- Seals the connector plate at the back of a robot's base, to IP54, in air that carries oil mist.
- Datum: the centre of the window in the base, x along its length.
- Window: 350 × 140 mm, with corners of R12.
- Around it lies a milled seat of 402 × 186 mm.
- The connector plate is steel, 396 × 180 × 4 mm, with corners of R8.
- Eight M6 screws at (±187, ±78) and (±41, ±78).
- The plate comes off for service now and then, and the gasket should survive that.
- One per robot, 300 robots a year.

Because the seat is milled, the gasket only has to make up for the plate, which can bow between screws up to 156 mm apart. A 2 mm sheet squeezed to 1.7 mm does that. The squeeze is 15%, mild enough for the rubber to be used again after service. NBR stands the oil mist.

Outside, it matches the plate at 396 × 180 mm, so no rubber shows or catches. Inside, it matches the window, which leaves bands 23 mm wide at the ends and 20 mm along the sides. The tightest place is between a 6.6 mm hole and the window's long edge, where 4.7 mm of rubber remains.

The piece is laser cut from sheet, holes included. It is symmetrical both ways, so it cannot be fitted wrongly.

CAD program (build123d, mm):

```python
"""Plate gasket."""

from math import acos, atan2, cos, degrees, hypot, radians, sin, tan
from typing import NamedTuple
from build123d import *

PITCH = {3: 0.5, 4: 0.7, 5: 0.8, 6: 1, 8: 1.25, 10: 1.5, 12: 1.75, 16: 2}
CLEARANCE = {3: 3.4, 4: 4.5, 5: 5.5, 6: 6.6, 8: 9, 10: 11, 12: 13.5, 16: 17.5}
COUNTERBORE = {4: 8, 5: 10, 6: 11, 8: 15, 10: 18, 12: 20, 16: 26}
KEYS = {5: (5, 3, 2.3), 6: (6, 3.5, 2.8), 10: (8, 5, 3.3)}  # DIN 6885 by width: height, depth in the shaft, depth in the hub
LOW_KEYS = {10: (6, 3.7, 2.4)}  # DIN 6885 part 3, for hollow shafts
SLIP = 0.04
EASY = 0.12
SEAT = 0.011
SLIDE, END_PLAY = 0.015, 0.5  # a floating bearing: the play of its outer ring (H7), and the room along its seat
RAMP = 20  # in degrees, the lead-in that opens a seal's lip
LEAD_IN = 0.5
X, Y, Z = Vector(1, 0, 0), Vector(0, 1, 0), Vector(0, 0, 1)


def on(at, z, x=None):
    """The place at a point, with its z along a direction."""
    z = Vector(z)
    return Location(Plane(origin=at, z_dir=z, x_dir=x or (Y if abs(z.X) > 0.9 else X)))


def polar(r, angle, centre=(0, 0)):
    return centre[0] + r * cos(radians(angle)), centre[1] + r * sin(radians(angle))


def ring(r, count, start=0.0):
    return tuple(polar(r, start + k * 360 / count) for k in range(count))


def grid(dx, dy, centre=(0, 0)):
    return tuple((centre[0] + i * dx / 2, centre[1] + j * dy / 2) for i, j in ((1, 1), (-1, 1), (-1, -1), (1, -1)))


class Holes(NamedTuple):
    """Like holes in one face, whose z points out of the metal."""
    face: Location
    spots: tuple
    d: float
    depth: float
    kind: str = "drill"  # drill, tap, ream or bore
    through: bool = False
    counterbore: tuple = ()  # diameter, depth
    fine: float = 0  # pitch of a thread that is not coarse
    point: int = 140  # the drill's
    sink: float = 0  # width of the 90 degree countersink that breaks an open mouth

    @property
    def pitch(self):
        return self.fine or PITCH.get(self.d, 0)

    def seen_from(self, place):
        return self._replace(face=place.inverse() * self.face)

    def places(self, z=0.0):
        return [self.face * Pos(x, y, z) for x, y in self.spots]

    def threads(self):
        return [{"male": False, "d": self.d, "pitch": self.pitch, "from": list(a.position), "to": list(b.position)} for a, b in zip(self.places(), self.places(-self.depth))]


class Bolts(NamedTuple):
    """Like screws through one joint face, whose z points to their heads."""
    face: Location
    spots: tuple
    d: int
    length: int
    grip: float
    sunk: float = 0  # depth of the counterbore
    wall: float = 0  # thickness of the tapped wall, where the thread goes through

    def clear(self):
        top = self.grip + self.sunk
        return Holes(self.face * Pos(0, 0, top), self.spots, CLEARANCE[self.d], top, "drill", True, (COUNTERBORE[self.d], self.sunk) if self.sunk else ())

    def tapped(self):
        return Holes(self.face, self.spots, self.d, self.wall or round(self.length - self.grip + 2 * PITCH[self.d]), "tap", bool(self.wall))

    def seats(self):
        return [self.face * Pos(x, y, self.grip) for x, y in self.spots]

    def moved(self, place):
        return self._replace(face=place * self.face)


class Clip(NamedTuple):
    """A circlip in a bore or on a shaft, standing on z = 0."""
    series: str
    d: int
    groove: float
    rim: int  # diameter of its free edge
    t: float
    width: float  # of the groove

    @property
    def inside(self):
        return self.groove > self.d


class Turned(NamedTuple):
    """A stepped round piece from z = 0: (diameter, z where the step ends) outside and inside; a bore of 0 is solid."""
    outside: tuple
    inside: tuple = ()
    edge: float = LEAD_IN
    ramps: tuple = ()  # heights of the outer steps that a seal's lip climbs

    @property
    def length(self):
        return self.outside[-1][1]

    def line(self, inner=False):
        """(radius, z) along the outside or the bore, with a lead-in on each edge."""
        steps, way, points = (self.inside or ((0, self.length),), -1, []) if inner else (self.outside, 1, [])
        for k, (d, end) in enumerate(steps):
            for z, other, inward in ((steps[k - 1][1] if k else 0, k - 1, 1), (end, k + 1, -1)):
                drop = way * (d - steps[other][0]) / 2 if 0 <= other < len(steps) else self.edge + 1
                edge = [(d / 2 - way * self.edge, z), (d / 2, z + inward * self.edge)] if d > 11 * inner and drop > self.edge else [(d / 2, z)]
                if z in self.ramps and not inner and drop > 0:
                    edge = [(steps[other][0] / 2, z), (d / 2, z + inward * drop / tan(radians(RAMP)))]
                points += edge[::inward]
        return points

    def profile(self):
        return self.line() + self.line(True)[::-1]


class Gear(NamedTuple):
    """Spur teeth of 20 degrees between two heights."""
    module: float
    teeth: int
    z0: float
    z1: float
    backlash: float = 0.1

    @property
    def tip(self):
        return self.module * (self.teeth + 2)


class Spline(NamedTuple):
    """Involute spline teeth on a shaft's end, and the neck beside them in which the hob runs out."""
    module: float
    teeth: int
    length: int
    neck: int

    @property
    def tip(self):
        return self.module * (self.teeth + 2)

    @property
    def bore(self):
        return self.module * (self.teeth - 2)

    def on_end(self, blank, end):
        """The teeth at the lower (-1) or upper (1) end of a blank, and the neck's diameter and heights."""
        z0, neck = (0, self.length) if end < 0 else (blank.length - self.length, blank.length - self.length - self.neck)
        return Gear(self.module, self.teeth, z0, z0 + self.length, SLIP), (self.bore - self.module, neck, neck + self.neck)


class Keyway(NamedTuple):
    """A parallel key on a diameter, toward +x, between two heights."""
    d: float
    width: int
    z0: float
    z1: float
    low: bool = False

    @property
    def sizes(self):
        return (LOW_KEYS if self.low else KEYS)[self.width]

    @property
    def name(self):
        return f"Key {self.width}x{self.sizes[0]}x{self.z1 - self.z0}"

    @property
    def floor(self):
        return round(self.d) / 2 - self.sizes[1]

    @property
    def roof(self):
        return round(self.d) / 2 + self.sizes[2]

    def seat(self):
        return on((self.floor, 0, (self.z0 + self.z1) / 2), X, Z)


SHOULDER_X = 300
SHOULDER_Z = 645
ARM_LENGTH = 1385
ELBOW_OFFSET = 200
FOREARM_LENGTH = 1410
ARM_LEAN, ELBOW_DROP = -16, 25  # axis 2 from upright; axis 3 from the right angle
FLOOR = Location()
ARM = Pos(SHOULDER_X, 0, SHOULDER_Z) * Rot(0, ARM_LEAN, 0)  # on axis 2, z along the lower arm
FORE = ARM * Pos(0, 0, ARM_LENGTH) * Rot(0, ELBOW_DROP, 0) * Pos(0, 0, ELBOW_OFFSET)  # above axis 3, x along axis 4
WRIST = FORE * Pos(FOREARM_LENGTH, 0, 0)  # where axes 4, 5 and 6 meet


class Motor(NamedTuple):
    """A housed servomotor: flange on z = 0, shaft toward +z."""
    name: str
    frame: int
    flange: int
    spigot: float
    circle: int
    screw: int
    shaft: int
    reach: int
    key: int
    end_screw: int
    body: int
    cap: int
    rotor: tuple  # diameter, length
    kg: float

    def bolts(self, place, length, wall=0):
        return Bolts(place * Rot(180, 0, 0), ring(self.circle / 2, 4, 45), self.screw, length, self.flange, 0, wall)

    def end_hole(self):
        return Holes(Pos(0, 0, self.reach), ((0, 0),), self.end_screw, 20, "tap")

    def keyway(self):
        return Keyway(self.shaft, self.key, 12, min(self.reach - 8, round(1.7 * self.shaft)))

    def socket(self, k):
        """Where the power (0) or the encoder (1) lead leaves."""
        return self.frame / 2 + 26, (k - 0.5) * 0.3 * self.frame, -self.body + (22, -self.cap / 2)[k]


HEAVY = Motor("AC servomotor 180 frame 400 V 8.4 kW 40 N m, 4000 rpm at most, brake 24 V 60 N m, PTC thermal protector, multi-turn absolute encoder", 180, 16, 114.3, 200, 12, 32, 58, 10, 8, 225, 50, (104, 145), 33)
PINION_GAP, PINION_WEB = {1: 6, 2: 6, 3: 6, 4: 8, 5: 8, 6: 8}, {1: 8, 2: 10, 3: 10, 4: 10, 5: 10, 6: 6}  # from the motor's flange; under the draw screw's head
SPLINE = {4: Spline(1, 64, 30, 12), 5: Spline(1, 36, 30, 12), 6: Spline(0.5, 26, 25, 8)}  # at both ends of each drive tube, greased


class Reducer(NamedTuple):
    """A cycloidal reducer: the carrier's face on z = 0, the case behind it."""
    name: str
    ratio: float
    kg: tuple  # case, carrier, input gear, one main bearing, one input bearing
    length: int
    gap: int  # the carrier stands so far out of the case
    nose: int  # diameter of the case ahead of its flange
    flange: tuple  # diameter, depth of its front, depth of its back
    pilot: int
    race: int  # outside of the main bearings
    carrier: int
    input_z: int
    input: Turned
    bore: int  # through the carrier
    case_bolts: tuple  # spots, thread, length, counterbore
    dowel: tuple


def socket_input(length):
    """The input gear that is keyed on a motor's shaft, and drawn against its end by a screw."""
    socket = HEAVY.reach - PINION_GAP[2]
    return Turned(((50, length),), ((HEAVY.shaft, socket), (CLEARANCE[HEAVY.end_screw], socket + PINION_WEB[2]), (COUNTERBORE[HEAVY.end_screw], length)))


REDUCER = {
    1: Reducer("hollow cycloidal reducer size 320C, 35.61:1, 3136 N m, main bearings 20600 N m", 35.61, (22, 49, 5, 1.9), 110, 16, 444, (444, 16, 55), 370, 350, 320, -131,
               Turned(((150 - SLIP, 7), (184, 19), (150, 60), (156, 66), (150, 110)), ((128, 110),)), 124, (ring(204, 16, 11.25), 12, 50, 13), polar(135, 0)),
    2: Reducer("cycloidal reducer size 700N, 203.52:1, 7000 N m, main bearings 15000 N m", 203.52, (21, 73, 2, 3), 170, 10, 332, (395, 50, 80), 353, 316, 284, -192,
               socket_input(140), 0, (ring(186, 24, 7.5), 12, 35, 13), polar(90, 0)),
    3: Reducer("cycloidal reducer size 500N, 159:1, 4900 N m, main bearings 11000 N m", 159, (11, 41, 1.4, 1.7), 135, 10, 284, (326, 30, 55), 284, 268, 240, -152,
               socket_input(108), 0, (ring(152.5, 20, 9), 12, 45, 0), polar(85, 90)),
    4: Reducer("hollow cycloidal reducer size 100C, 36.75:1, 980 N m, main bearings 2450 N m", 36.75, (6.5, 11, 1.5, 0.55), 102, 7, 216, (262, 42, 86), 224, 204, 188, -162,
               Turned(((SPLINE[4].tip, 42), (70, 58), (64, 100), (70, 106), (64, 146)), ((48, 139), (52 - SEAT, 146)), ramps=(42,)), 54, (ring(120, 16, 11.25), 8, 45, 12), polar(82, 0)),
    5: Reducer("cycloidal reducer size 80N, 81:1, 784 N m, main bearings 1660 N m, input shaft on two 6008", 81, (3, 5.1, 0.7, 0.25, 0.19), 72, 4, 160, (196, 28, 50), 160, 148, 134, -90,
               Turned(((35 + SEAT, 38), (40, 55), (46, 65), (40, 80))), 32, (ring(89, 12, 15), 8, 35, 0), polar(30, 0)),  # an anvil in the bore backs the input while its mitre gear is pressed on
    6: Reducer("cycloidal reducer size 42N, 81:1, 412 N m, main bearings 1660 N m, input shaft on two 6203", 81, (2, 3.8, 0.14, 0.14, 0.065), 57, 5, 140, (176, 29, 37), 132, 122, 110, -79,
               Turned(((15 + SEAT, 20), (17, 36), (23, 60), (17, 72))), 16, (ring(80, 16, 11.25), 6, 20, 0), polar(45, 0)),  # its bore takes an anvil too
}
REDUCER_KEY = {5: Keyway(35, 10, 14, 36, True), 6: Keyway(15, 5, 2, 18)}
BASE_SEAT_Z, HUB_SEAT_Y, HEAD_SEAT_Y, WRIST_SEAT_X, CHEEK_SEAT_Y, FLANGE_SEAT_X = 256, -165, -216, -258, -120, 211
CASE = {1: on((0, 0, BASE_SEAT_Z), -Z), 2: on((SHOULDER_X, HUB_SEAT_Y, SHOULDER_Z), -Y), 3: on((0, HEAD_SEAT_Y, -ELBOW_OFFSET), -Y),
        4: on((FOREARM_LENGTH + WRIST_SEAT_X, 0, 0), X), 5: on((0, CHEEK_SEAT_Y, 0), -Y), 6: on((FLANGE_SEAT_X, 0, 0), X)}
CASE_FRAME = {1: FLOOR, 2: FLOOR, 3: FORE, 4: FORE, 5: WRIST, 6: WRIST}
GEAR_4_X, GEAR_5_X, GEAR_6_X = 100, 72, 42  # along the forearm
GEAR_4 = Gear(2, 72, 0, 22)
GEAR_6 = Gear(2, 25, 0, 16)


def centres(a, b):
    return a.module * (a.teeth + b.teeth) / 2


GEAR_SHAFT_4 = Turned(((GEAR_4.tip, 22), (76, 34), (70 + SEAT, 114), (SPLINE[4].tip, 156)), ((68 - SEAT, 15), (48, 138 - END_PLAY), (52 + SLIDE, 156)), ramps=(114,))
GEAR_6_BLANK = Turned(((GEAR_6.tip, 16), (28, 28), (23, 30)), ((28, 4), (15, 30)))
ELBOW_SHAFT = Turned(((15 + SEAT, 39), (17, 244), (15 + SEAT, 262), (SPLINE[6].tip, 295)), (), 0.3, (262,))
WRIST_TUBE_X = -465
WRIST_SHAFT_X = -500
WRIST_SHAFT = Turned(((SPLINE[6].tip, 33), (15 + SEAT, 49), (17, 457), (15 + SEAT, 484)), (), 0.3, (33,))
CROSS_Y, WRIST_GEAR_Y, WRIST_TEETH = 16, 72, Gear(2, 29, 12, 26)
WRIST_GEAR = Turned(((23, 3), (28, 12), (WRIST_TEETH.tip, 26)), ((15, 26),))
IDLER_X = centres(WRIST_TEETH, WRIST_TEETH)
CROSS_X = 2 * IDLER_X
IDLER_TEETH = Gear(2, 29, 2, 16)
SHAFT_KEYS = {"Elbow shaft": [Keyway(15, 5, 8, 24)], "Wrist tube": [Keyway(35, 10, 399, 421, True)], "Wrist shaft": [Keyway(15, 5, 466, 482)], "Cross shaft": [Keyway(15, 5, 2, 18), Keyway(15, 5, 62, 78)]}
SHIM = 1  # a pack of DIN 988 shims behind each mitre gear, chosen from 0.2 to 1.8 in steps of 0.05 to put its apex on the mate's axis


class Mitre(NamedTuple):
    """A catalogue mitre gear: apex at the origin, hub toward +z."""
    module: float
    teeth: int
    face: int
    bore: int
    key: Keyway
    hub: int
    boss: int
    back: int  # mounting distance

    @property
    def shoulder(self):
        """From the apex to the face that backs its shims."""
        return self.back + SHIM


BIG_MITRE = Mitre(2.5, 25, 10, 35, Keyway(35, 10, 43, 67, True), 52, 45, 67)  # keyed in the hub only, so that a rim of 5 stays under the teeth
SMALL_MITRE = Mitre(2, 20, 9, 15, Keyway(15, 5, 0, 35), 26, 21, 35)
EYE_BEARING = "GE40UK-2RS"
BEARINGS = {"6002": (15, 32, 9), "6201": (12, 32, 10), "6203": (17, 40, 12), "6802": (15, 24, 5), "6902": (15, 28, 7), "6008": (40, 68, 15), "6808": (40, 52, 7),
            "6814": (70, 90, 10), "6908": (40, 62, 12), "6914": (70, 100, 16), EYE_BEARING: (40, 62, 28)}
CLIPS = {"Circlip": Clip("DIN 472", 32, 33.7, 27, 1.2, 1.3), "Nose circlip": Clip("DIN 471", 70, 67, 80, 2.5, 2.65), "Trunnion circlip": Clip("DIN 471", 70, 67, 80, 2.5, 2.65),
         "Idler circlip": Clip("DIN 471", 12, 11.5, 16, 1, 1.1), "Shaft 5 circlip": Clip("light series SW", 40, 38.5, 43, 1.5, 1.6), "Shaft 6 circlip": Clip("light series SW", 15, 14.4, 17.5, 1.2, 1.3)}
NOSE_SPACER = Turned(((100 - EASY, 30),), ((88, 30),))
SHAFT_CLIPS = {  # each ring on a shaft: its name, the height of the face that it bears on, and the way that it stands from there
    "Gear shaft 4": [("Nose circlip", GEAR_SHAFT_4.outside[1][1] + 2 * BEARINGS["6914"][2] + NOSE_SPACER.length, 1)],
    "Gear shaft 5": [("Shaft 5 circlip", GEAR_4_X + GEAR_SHAFT_4.inside[1][1] + END_PLAY + BEARINGS["6808"][2] - GEAR_5_X, 1)],
    "Elbow shaft": [("Shaft 6 circlip", GEAR_6_BLANK.inside[0][1], -1), ("Shaft 6 circlip", ELBOW_SHAFT.outside[1][1] + BEARINGS["6802"][2], 1)],
    "Wrist shaft": [("Shaft 6 circlip", WRIST_SHAFT.outside[1][1] - BEARINGS["6802"][2], -1)],
    "Cross shaft": [("Shaft 6 circlip", WRIST_GEAR_Y + WRIST_GEAR.length - CROSS_Y, 1)]}
BASE_WALL = 15
BOX_BACK = -472
BOX_LEAN = 9
BOX_FACE = on((BOX_BACK + 104 * tan(radians(BOX_LEAN)), 0, 120), (-cos(radians(BOX_LEAN)), 0, sin(radians(BOX_LEAN))), -Y)
WINDOW, PLATE, PLATE_T, GASKET_T = (350, 140), (396, 180), 4, 2
GASKET_SQUEEZE = 0.3  # under the connector plate
PLATE_BOLTS = Bolts(BOX_FACE, grid(374, 156) + grid(82, 156), 6, 16, PLATE_T + GASKET_T - GASKET_SQUEEZE, 0, BASE_WALL)


def tangents(rounds):
    """The straights of a belt that runs anticlockwise round (x, y, radius); a negative radius is hollow. Each is (start, end, angle of its outward normal)."""
    lines = []
    for (x0, y0, r0), (x1, y1, r1) in zip(rounds, rounds[1:] + rounds[:1]):
        a = degrees(atan2(y1 - y0, x1 - x0) - acos((r0 - r1) / hypot(x1 - x0, y1 - y0)))
        lines.append((polar(r0, a, (x0, y0)), polar(r1, a, (x1, y1)), a))
    return lines


def rectangle(length, width, r, centre=(0, 0)):
    return [(x, y, r) for x, y in grid(length - 2 * r, width - 2 * r, centre)]


def outline(rounds, place=Location()):
    """The face inside a belt."""
    if len(rounds) == 1:
        return place * Pos(*rounds[0][:2]) * Face(Wire.make_circle(rounds[0][2]))
    lines, edges = tangents(rounds), []
    for (x, y, r), (_, start, a), (end, onward, b) in zip(rounds, lines[-1:] + lines[:-1], lines):
        if r:
            turn = (b - a) % 360 if r > 0 else -((a - b) % 360)
            edges.append(Edge.make_three_point_arc(start, polar(r, a + turn / 2, (x, y)), end))
        edges.append(Edge.make_line(end, onward))
    return place * Face(Wire(edges))


def prism(rounds, place, z0, z1, taper=0.0, mode=Mode.ADD):
    """Extrudes a belt from one height of a place to another, with draft."""
    extrude(outline(rounds, place * Pos(0, 0, z0)), abs(z1 - z0), dir=Plane(place).z_dir * (z1 - z0), taper=taper, mode=mode)


END = on((0, 0, 0), X)  # sketches in y and z; their heights run along x
ALONG_Y = on((0, 0, 0), Y)


def make_flat(rounds, thickness, holes=(), windows=()):
    """A piece cut from sheet: holes are (spots, diameter)."""
    with BuildPart() as piece:
        prism(rounds, FLOOR, 0, thickness)
        for window in windows:
            prism(window, FLOOR, 0, thickness, mode=Mode.SUBTRACT)
        for spots, d in holes:
            with Locations(*spots):
                Cylinder(d / 2, 3 * thickness, mode=Mode.SUBTRACT)
    return piece.part


PANEL_GASKET = (rectangle(*PLATE, 8), GASKET_T, [(PLATE_BOLTS.spots, CLEARANCE[6])], [rectangle(*WINDOW, 12)])


def turned_by(place, angle):
    return place * Rot(0, 0, angle)


def meshed(angle, gear, mate, way):
    """The turn of a mate that lies that way from a gear, so that their teeth mesh."""
    return way + 180 + 180 / mate.teeth - (angle - way) * gear.teeth / mate.teeth


def mitred(angle, gear):
    return 180 / gear.teeth - angle


def along_forearm(x):
    return FORE * END * Pos(0, 0, x)


def along_wrist(x):
    return WRIST * END * Pos(0, 0, x)


UNIT = {n: CASE_FRAME[n] * CASE[n] for n in REDUCER}
CROSS_TURN = 180 + mitred(0, SMALL_MITRE)
IDLER_TURN = meshed(CROSS_TURN, WRIST_TEETH, IDLER_TEETH, 0)
FRONT_TURN = meshed(IDLER_TURN, IDLER_TEETH, WRIST_TEETH, 0)
CROSS = [WRIST * turned_by(ALONG_Y, CROSS_TURN), WRIST * turned_by(ALONG_Y * Pos(CROSS_X, 0, 0), FRONT_TURN)]
MITRE_5 = WRIST * turned_by(on((0, 0, 0), -Y, -X), mitred(180, BIG_MITRE))
MITRE_6 = WRIST * turned_by(on((CROSS_X, 0, 0), X, Y), mitred(FRONT_TURN, SMALL_MITRE))
INPUT = {1: UNIT[1], 2: turned_by(UNIT[2], 90), 3: turned_by(UNIT[3], 180), 4: UNIT[4], 5: MITRE_5 * Pos(0, 0, -CHEEK_SEAT_Y), 6: MITRE_6 * Pos(0, 0, FLANGE_SEAT_X - CROSS_X)}
SHAFT_AT = {"Gear shaft 4": [along_forearm(GEAR_4_X)], "Gear shaft 5": [along_forearm(GEAR_5_X)], "Elbow shaft": [along_forearm(GEAR_6_X)], "Wrist tube": [along_wrist(WRIST_TUBE_X)],
            "Wrist shaft": [along_wrist(WRIST_SHAFT_X)], "Cross shaft": [p * Pos(0, 0, CROSS_Y) for p in CROSS]}
SHAFT_BODIES = {"Gear shaft 4": ["shaft 4"], "Gear shaft 5": ["shaft 5"], "Elbow shaft": ["shaft 6"], "Wrist tube": ["shaft 5"], "Wrist shaft": ["shaft 6"], "Cross shaft": ["cross shaft 1", "cross shaft 2"]}
PARALLEL_KEYS, SHAFT_RINGS = {}, {}  # name: for each copy its place, shaft and body
for shaft, places in SHAFT_AT.items():
    for k, place in enumerate(places):
        for key in SHAFT_KEYS.get(shaft, ()):
            PARALLEL_KEYS.setdefault(key.name, []).append((place * key.seat(), f"{shaft}-{k + 1}", SHAFT_BODIES[shaft][k]))
        for name, z, side in SHAFT_CLIPS.get(shaft, ()):
            SHAFT_RINGS.setdefault(name, []).append((place * Pos(0, 0, z - CLIPS[name].t * (side < 0)), f"{shaft}-{k + 1}", SHAFT_BODIES[shaft][k]))
for n, key in REDUCER_KEY.items():
    PARALLEL_KEYS[key.name].append((INPUT[n] * Pos(0, 0, REDUCER[n].input_z) * key.seat(), f"Reducer {n} input gear-1", f"input {n}"))

result = make_flat(*PANEL_GASKET)
```
